The deck hatch of a pool-driven model submarine needs a crew door that people recognise from the poolside. It never opens.

- Datum: the hatch's centre, on the flat seat that the door lies on; y points forward.
- The recess round the seat is 36 mm wide. Its forward end is a half circle of 18 mm radius, centred at y = 6. It is open aft, and the seat ends at y = -20.
- Two air vents of 2.4 mm, at x = ±16.5, y = 0, must stay open.
- The hatch ring's top lies 4.5 mm above the seat. Nothing may stand higher.
- It should show how such a door would be hung and locked.
- Chlorinated water, and knocks from hands.
- 60 a year.

Since nothing moves, door, hinge and hand wheel can be one piece. I print it in resin, which holds spokes of 1.4 mm, and paint it.

The outline follows the recess: 30 mm wide and 37 long, with its round end forward. That leaves 3 mm at each side, and the vents clear the edge by 0.3 mm. The plate is 2.2 mm thick, with a panel sunk 0.8 mm inside a 1.5 mm rim, so the edge casts a shadow that reads from a distance.

An 18 mm wheel with a cross of spokes stands 2 mm above the panel. Behind it lie a cross rib and a hinge bar, 24 mm long with a thicker knuckle at each end. The knuckles are the highest point at 3.75 mm, below the ring's top. The underside is cut flat, so the whole face takes adhesive.

The model, in build123d:

```python
"""Hatch door."""

from build123d import *

SIDES = (-1, 1)  # port, starboard
DOOR = (30, 37)
DOOR_Y = 6
WHEEL_D, DOOR_HINGE, DOOR_KNUCKLE, DOOR_RIB = 18, (24, 4.5, -15), 5, (25, 1.4, -10)  # hinge bar and cross rib: length, width, y from the round end's centre
X = Vector(1, 0, 0)
Y = Vector(0, 1, 0)


def facing(origin, z_dir, x_dir=None):
    """A place at origin with the piece's z along z_dir."""
    return Plane(origin, x_dir=x_dir or (Y if abs(z_dir.X) > 0.9 else X), z_dir=z_dir).location


def door_outline(width, length):
    """A D, round end forward."""
    with BuildSketch() as outline:
        with BuildLine():
            ThreePointArc((width / 2, DOOR_Y), (0, DOOR_Y + width / 2), (-width / 2, DOOR_Y))
            aft = DOOR_Y + width / 2 - length
            Polyline((-width / 2, DOOR_Y), (-width / 2, aft), (width / 2, aft), (width / 2, DOOR_Y))
        make_face()
    return outline.sketch


with BuildPart() as door:
    extrude(door_outline(*DOOR), 2.2)
    extrude(Pos(0, 0, 1.4) * door_outline(DOOR[0] - 3, DOOR[1] - 3), 1, mode=Mode.SUBTRACT)
    with BuildSketch(Plane.XY.offset(1.4)):
        with Locations((0, DOOR_Y + 2)):  # hand wheel
            Circle(WHEEL_D / 2)
            Circle(WHEEL_D / 2 - 1.6, mode=Mode.SUBTRACT)
            Rectangle(WHEEL_D - 2, 1.4)
            Rectangle(1.4, WHEEL_D - 2)
            Circle(2.2)
        with Locations((0, DOOR_Y + DOOR_RIB[2])):
            SlotOverall(*DOOR_RIB[:2])
    extrude(amount=2)
    length, width, y = DOOR_HINGE
    with Locations(facing((0, DOOR_Y + y, 1.5), X)):  # hinge bar with a knuckle at each end
        Cylinder(width / 2 - 0.8, length)
        with Locations(*[(0, 0, s * (length - DOOR_KNUCKLE) / 2) for s in SIDES]):
            Cylinder(width / 2, DOOR_KNUCKLE)
    split(bisect_by=Plane.XY)

result = door.part
```
